- Cools the motor bridge chip on a robot car's driver board, in still air between two decks.
- Datum: the board's top (z 0) and the chip tab's back face (x 0), with the chip towards +x and y 0 at its middle; in mm.
- Chip tab: copper, 1.6 thick, 20 wide, z 4.5 to 22, with a 3.7 hole at z 19.
- Board: two plated holes, 1.8 in diameter, at x −1.75, y ±9, to hold the sink upright.
- Neighbours: capacitors from y ±12 outward, a terminal block behind x −15.3, the upper deck at z 34.
- Heat: 1 W running; 4 W for some seconds when both wheels jam.
- Yearly need: 4,000.

One watt in still air needs surface more than bulk. A finned 6063 extrusion, sawn to 25 mm, gives that surface without machining the fins. The profile is 23 mm wide, 0.5 mm clear of the capacitors on each side, and 12 mm deep. It has six fins, 1.4 mm thick, on a 3.5 mm base.

That makes about 35 cm² of free surface. At 10 W/m²K, 1 W warms it by some 30 K, which is still to be tested. With both wheels jammed, the 10 g of metal warms by only about 0.4 K a second, so a short stall does little.

The tab's screw goes into an M3 thread at z 19, in the wider gap between the middle fins. Two 1.6 mm holes in the base's lower end take pressed-in solder pins for the board. Black anodising helps the sink to radiate.

The model, in build123d:

```python
"""Heat sink. Its face for the bridge lies on x = 0, with the fins toward -x."""

from build123d import *

UP = (Align.CENTER, Align.CENTER, Align.MIN)
M3 = 3
BRIDGE_X = 8
BRIDGE_DEPTH = 9.6
TAB_HOLE_Z = 19
SINK_W, SINK_D, SINK_H, SINK_BASE, FIN_T, FINS = 23, 12, 25, 3.5, 1.4, (3, 6.9, 10.8)
SINK_PIN_DEPTH = 5.5
SINK_PIN_PITCH = 18
SINK_PIN_SEAT = 1.6
SINK_X = BRIDGE_X - BRIDGE_DEPTH
SINK_PINS = [(SINK_X - SINK_BASE / 2, side * SINK_PIN_PITCH / 2) for side in (-1, 1)]

with BuildPart() as sink:
    with BuildSketch() as profile:
        Rectangle(SINK_BASE, SINK_W, align=(Align.MAX, Align.CENTER))
        with Locations(*[(0, side * y) for y in FINS for side in (-1, 1)]):
            Rectangle(SINK_D, FIN_T, align=(Align.MAX, Align.CENTER))
        fillet([v for v in profile.vertices() if v.X < -1], 0.5)
    extrude(amount=SINK_H)
    with Locations(Location((0, 0, TAB_HOLE_Z), (0, 90, 0))):
        Hole(M3 / 2, SINK_BASE)
    with Locations(*[(x - SINK_X, y) for x, y in SINK_PINS]):  # for the two solder pins
        Cylinder(SINK_PIN_SEAT / 2, SINK_PIN_DEPTH + 1, align=UP, mode=Mode.SUBTRACT)

result = sink.part
```
